The head block joins a 1.5 kg plug-in camera to the lifting arms of a sewer crawler. Take the centre of the camera socket's mouth as the datum. The camera's 24 mm shaft enters 30 mm and is locked by an M8 screw from the right, 24 mm in. Two outer links pivot on 6 mm studs on flanks 72 mm apart, 23 mm back and 22 mm up. The main arm, 51 mm wide, brings a 10 mm shaft 65 mm back and 39 mm up, with wires inside it that leave at its right end for the camera and for a 1 kg lamp. The lamp screws in from above by M20 x 1.5, 36.5 mm back. At the lowest position the crawler's nose edge comes to 72 mm back and 14 mm down. Sewage outside, gas at 1 bar within; 300 a year.

Socket, lamp port and pivots all lie at set distances from each other, so I cut them in one piece: a block of 6061, milled on six sides and anodised.

At the back a 53.2 mm slot leaves two ears 9.4 mm thick. The slot takes the 51 mm arm plus a 1 mm bush flange and 0.1 mm of play on each side. The lower back corner is cut away at about 47 degrees and passes the crawler's nose with 2 mm to spare.

The wires need a dry way from the shaft's end to the socket. I mill a channel into the outside of the right ear, where it can be threaded in the open and then closed with a sealed lid. A 5 mm hole leads inward from it to the space behind the socket and under the lamp port. The lock's bore opens with a 20 degree lead-in, so its O-ring isn't cut.

The part in build123d (millimetres):

```python
"""Head block."""

import math
from collections import namedtuple
from build123d import *

CUT, KEEP = Mode.SUBTRACT, Mode.INTERSECT
SIDES = (1, -1)
LEFT, RIGHT, REAR, FRONT, UP, DOWN = (1, 0, 0), (-1, 0, 0), (0, 1, 0), (0, -1, 0), (0, 0, 1), (0, 0, -1)
TURNS = {UP: (0, 0, 0), DOWN: (180, 0, 0), LEFT: (0, 90, 0), RIGHT: (0, -90, 0), FRONT: (90, 0, 0), REAR: (-90, 0, 0)}
Screws = namedtuple("Screws", "kind d length grip places")  # grip: from the screw's seat to the tapped face
CSK = "ISO10642"


def sin(angle):
    return math.sin(math.radians(angle))


def cos(angle):
    return math.cos(math.radians(angle))


def facing(way, x=0, y=0, z=0):
    """A place whose z axis points that way."""
    return Location((x, y, z), TURNS[way])


THREAD_PITCH = {1.6: 0.35, 2: 0.4, 2.5: 0.45, 3: 0.5, 4: 0.7, 5: 0.8, 6: 1, 8: 1.25}  # ISO 261
DRILL_POINT = 0.3  # height of a 118 degree point, in diameters
GROOVE = {1: (1.3, 0.78), 1.5: (2.1, 1.15)}  # seal cord: width and depth of its groove
PIN_PRESS = 0.02
LEAD_IN = 0.4
FOOT = Vector(0, 44, 100)  # lower pivots of the outer links, measured on the crawler
PIVOT = Vector(0, 86, 117)  # lower pivot of the main arm, measured likewise; only the step between the two is used here
ARM_WIDE = 25.5
BUSH_FLANGE, SIDE_FLOAT = 1, 0.1  # on each side of the main arm
STUD_D, STUD_PILOT, STUD_L, STUD_HEAD = 6, 2, 4.2, 2.5
HEAD_PIN = Vector(0, 23, 22)
HEAD_SHAFT = HEAD_PIN + PIVOT - FOOT
HEAD_X, HEAD_TOP, HEAD_BOTTOM, EAR_Y, NECK_Y, BROW_Z = 36, 51, -33, 50.3, 44, 10
EAR_X = ARM_WIDE + BUSH_FLANGE + SIDE_FLOAT
HEAD_SECTION, NECK_ROOT, NECK_END = (2 * HEAD_X, -2 * HEAD_BOTTOM, 15), (84, 70, 14), (62, 62, 22)  # width, height, corner radius
COLLAR_D, COLLAR_L, HEAD_BOSS_D, HEAD_BLEND, HEAD_EDGE = 61, 2.5, 17, 3.2, 1.2
PORT_Y = 36.5
PORT_TOP = 53.5
PORT_D = 57
PORT_THREAD = 20
SOCKET_D = 24
SOCKET_DEPTH = 30
LOCK_Y = 24
LOCK_BORE, LOCK_SEAT, LOCK_LEAD_L, LOCK_LEAD_ANGLE = 10, 4, 1.5, 20  # the lock's O-ring enters over a lead-in to ISO 3601-2
LOCK_MOUTH = facing(RIGHT, LOCK_SEAT - HEAD_X, LOCK_Y)
CAMERA_INSERT_D, CAMERA_KEY_D, CAMERA_KEY_R, CAMERA_KEY_L, CAMERA_KEY_OUT = 14, 3, 9.6, 12, 7
PORT_BORE, PORT_SEAT, PORT_ROOM = 18.5, 17, (16, 26)
CHANNEL_Y = 41
CHANNEL_SLOPE = 18
CHANNEL_X = 31.3
CHANNEL_LID_X = 35
CHANNEL_Z = HEAD_SHAFT.Z - (HEAD_SHAFT.Y - CHANNEL_Y) * sin(CHANNEL_SLOPE) / cos(CHANNEL_SLOPE)
ALONG_CHANNEL = Pos(HEAD_SHAFT) * Rot(CHANNEL_SLOPE, 0, 0)
STUD_SCREW = Screws(CSK, 3, 14, STUD_PILOT + STUD_L + STUD_HEAD, [Pos(0, 0, STUD_L + STUD_HEAD)])
HEAD_STUDS = [Pos(HEAD_PIN) * facing(way, way[0] * HEAD_X) for way in (LEFT, RIGHT)]
CHANNEL_SCREWS = Screws(CSK, 2, 5, 1.7, [ALONG_CHANNEL * facing(RIGHT, -CHANNEL_LID_X - 1.7, y, t * 8) for y in (-25, -8) for t in SIDES])


def outline(*corners):
    """A polygon; a third number rounds that corner."""
    with BuildSketch() as sketch:
        with BuildLine():
            Polyline(*[c[:2] for c in corners], close=True)
        make_face()
        for u, v, radius in (c for c in corners if len(c) == 3):
            fillet(sketch.vertices().sort_by_distance((u, v, 0))[0], radius)
    return sketch.sketch


def symmetric(*corners):
    """A polygon, from its half on the +u side."""
    return outline(*corners, *[(-c[0], *c[1:]) for c in reversed(corners)])


def panel(u0, u1, v0, v1, radius=0):
    with BuildSketch() as sketch:
        with Locations(((u0 + u1) / 2, (v0 + v1) / 2)):
            Rectangle(abs(u1 - u0), abs(v1 - v0))
        if radius:
            fillet(sketch.vertices(), radius)
    return sketch.sketch


def pad(width, height, radius=0, u=0, v=0):
    return panel(u - width / 2, u + width / 2, v - height / 2, v + height / 2, radius)


def disc(d, u=0, v=0):
    with BuildSketch() as sketch:
        with Locations((u, v)):
            Circle(d / 2)
    return sketch.sketch


def oblong(a, b, width):
    with BuildSketch() as sketch:
        SlotCenterPoint((Vector(a) + Vector(b)) / 2, b, width)
    return sketch.sketch


def along_x(sketch, x0, x1, mode=Mode.ADD):
    """Extrudes a sketch in (y, z)."""
    extrude(Plane.YZ.offset(min(x0, x1)) * sketch, abs(x1 - x0), dir=LEFT, mode=mode)


def along_y(sketch, y0, y1, mode=Mode.ADD):
    """Extrudes a sketch in (x, z)."""
    extrude(Plane.XZ.offset(-min(y0, y1)) * sketch, abs(y1 - y0), dir=REAR, mode=mode)


def along_z(sketch, z0, z1, mode=Mode.ADD):
    """Extrudes a sketch in (x, y)."""
    extrude(Plane.XY.offset(min(z0, z1)) * sketch, abs(z1 - z0), dir=UP, mode=mode)


def turned(*corners, at=(Location(),), mode=Mode.ADD):
    """Revolves corners (diameter, z) about z, at each place; a third number chamfers that corner."""
    spots, points = [Vector(c[0] / 2, 0, c[1]) for c in corners], []
    for k, corner in enumerate(corners):
        beside = (spots[k - 1], spots[(k + 1) % len(spots)])
        points += [spots[k] + (other - spots[k]).normalized() * corner[2] for other in beside] if len(corner) == 3 else [spots[k]]
    solid = Solid.revolve(Face(Wire.make_polygon(points)), 360, Axis.Z)
    add([place * solid for place in at], mode=mode)


def bored(places, *steps, lead=LEAD_IN):
    """A stepped hole with flat floors: (diameter, depth) from the mouth inward."""
    corners, top = [(0, 0), (steps[0][0] + 2 * lead, 0)][: 2 if lead else 1], lead
    for d, depth in steps:
        corners += [(d, -top), (d, -depth)]
        top = depth
    turned(*corners, (0, -top), at=places, mode=CUT)


def drilled(places, d, depth):
    turned((0, 0), (d, 0), (d, -depth), (0, -depth - DRILL_POINT * d), at=places, mode=CUT)


def threaded(places, d, depth):
    """A blind tapped hole; the drill goes two pitches further than the tap."""
    core, floor = d - THREAD_PITCH[d], depth + 2 * THREAD_PITCH[d]
    turned((0, 0), (d, 0), (d, -depth), (core, -depth), (core, -floor), (0, -floor - DRILL_POINT * core), at=places, mode=CUT)


def spread(screws, frames):
    return [frame * place for frame in frames for place in screws.places]


def tap_depth(screws):
    """A pitch and a half past the screw's tip."""
    return math.ceil(10 * (screws.length - screws.grip + 1.5 * THREAD_PITCH[screws.d]) + 0.1) / 10


def tapped(screws, frames=(Location(),)):
    """The tapped holes for these screws."""
    threaded([place * Pos(0, 0, -screws.grip) for place in spread(screws, frames)], screws.d, tap_depth(screws))


def stud_seats(places):
    bored(places, (STUD_D, STUD_PILOT), lead=0.3)
    tapped(STUD_SCREW, places)


CHANNEL = oblong((CHANNEL_Y, CHANNEL_Z), (HEAD_SHAFT.Y, HEAD_SHAFT.Z), 7)
CHANNEL_LID = panel(34.2, 74.2, CHANNEL_Z - 11, HEAD_SHAFT.Z + 10, 3.2)

with BuildPart() as head:
    # Neck, brow and pivot bosses blend into each other between flat flanks
    loft([Plane.XZ.offset(-NECK_Y) * pad(*NECK_ROOT), Plane.XZ.offset(-COLLAR_L) * pad(*NECK_END)], ruled=True)
    with BuildSketch(Plane.XY.offset(BROW_Z), mode=Mode.PRIVATE) as plan:
        add(panel(-HEAD_X - 1, HEAD_X + 1, 0, NECK_Y - 4) & disc(88, 0, 50))
        fillet(plan.vertices().group_by(Axis.Y)[0], 14)
    brow = extrude(plan.sketch, HEAD_TOP - BROW_Z, mode=Mode.PRIVATE)
    brow = brow.chamfer(HEAD_EDGE, None, brow.faces().sort_by(Axis.Z)[-1].edges())
    boss = extrude(Plane.YZ * disc(HEAD_BOSS_D, HEAD_PIN.Y, HEAD_PIN.Z), HEAD_X + 12, both=True, mode=Mode.PRIVATE)
    for feature in (brow, boss):
        before = head.part
        add(feature)
        fillet([e for e in new_edges(before, feature, combined=head.part) if e.center().Y < NECK_Y - 4.5], HEAD_BLEND)
    along_z(panel(-HEAD_X, HEAD_X, PORT_Y, 82), HEAD_BOTTOM, HEAD_TOP)
    along_y(symmetric((HEAD_X, HEAD_BOTTOM, HEAD_SECTION[2]), (HEAD_X, HEAD_TOP - HEAD_EDGE), (HEAD_X - HEAD_EDGE, HEAD_TOP)), 0, 82, KEEP)
    along_y(disc(COLLAR_D), 0, COLLAR_L)
    along_z(disc(PORT_D, 0, PORT_Y), HEAD_TOP, PORT_TOP)
    along_x(outline((-1, HEAD_BOTTOM - 1), (51, HEAD_BOTTOM - 1), (80.5, -2.5), (73, HEAD_TOP + 4), (-1, HEAD_TOP + 4)), -HEAD_X - 1, HEAD_X + 1, KEEP)
    along_z(panel(-EAR_X, EAR_X, EAR_Y, 90), HEAD_BOTTOM, PORT_TOP, CUT)
    # Camera socket and its lock
    bored([facing(FRONT)], (SOCKET_D, SOCKET_DEPTH), (CAMERA_INSERT_D, SOCKET_DEPTH + 6), (12, 47), lead=1)
    drilled([facing(FRONT, 0, SOCKET_DEPTH, -CAMERA_KEY_R)], CAMERA_KEY_D - PIN_PRESS, CAMERA_KEY_L - CAMERA_KEY_OUT + 0.6)
    bored([facing(RIGHT, -HEAD_X, LOCK_Y)], (20.4, LOCK_SEAT), (LOCK_BORE, 11), (8, HEAD_X - 8), lead=0)
    flare = 2 * LOCK_LEAD_L * sin(LOCK_LEAD_ANGLE) / cos(LOCK_LEAD_ANGLE)
    turned((0, 0), (LOCK_BORE + flare, 0), (LOCK_BORE, -LOCK_LEAD_L), (0, -LOCK_LEAD_L), at=[LOCK_MOUTH], mode=CUT)
    # Accessory port, M20 x 1.5, shut below by its potted socket
    bored([Pos(0, PORT_Y, PORT_TOP)], (24, GROOVE[1.5][1]), (PORT_THREAD, 11), (PORT_BORE, PORT_SEAT), PORT_ROOM, lead=0)
    along_z(disc(8, 0, CHANNEL_Y), 0, 40, CUT)
    # Pivots, and the wire channel in the right ear
    stud_seats(HEAD_STUDS)
    bored([Pos(HEAD_SHAFT) * facing(RIGHT, -HEAD_X)], (12, HEAD_X + 33), lead=0)
    along_x(CHANNEL_LID + Pos(10, 0) * CHANNEL_LID, -HEAD_X, -CHANNEL_LID_X, CUT)
    along_x(CHANNEL, -HEAD_X, -CHANNEL_X, CUT)
    along_x(disc(5, CHANNEL_Y, CHANNEL_Z), -HEAD_X, -3, CUT)
    tapped(CHANNEL_SCREWS)
    drilled([facing(LEFT, HEAD_X, 71, 25)], 2.5, 3)

result = head.part
```
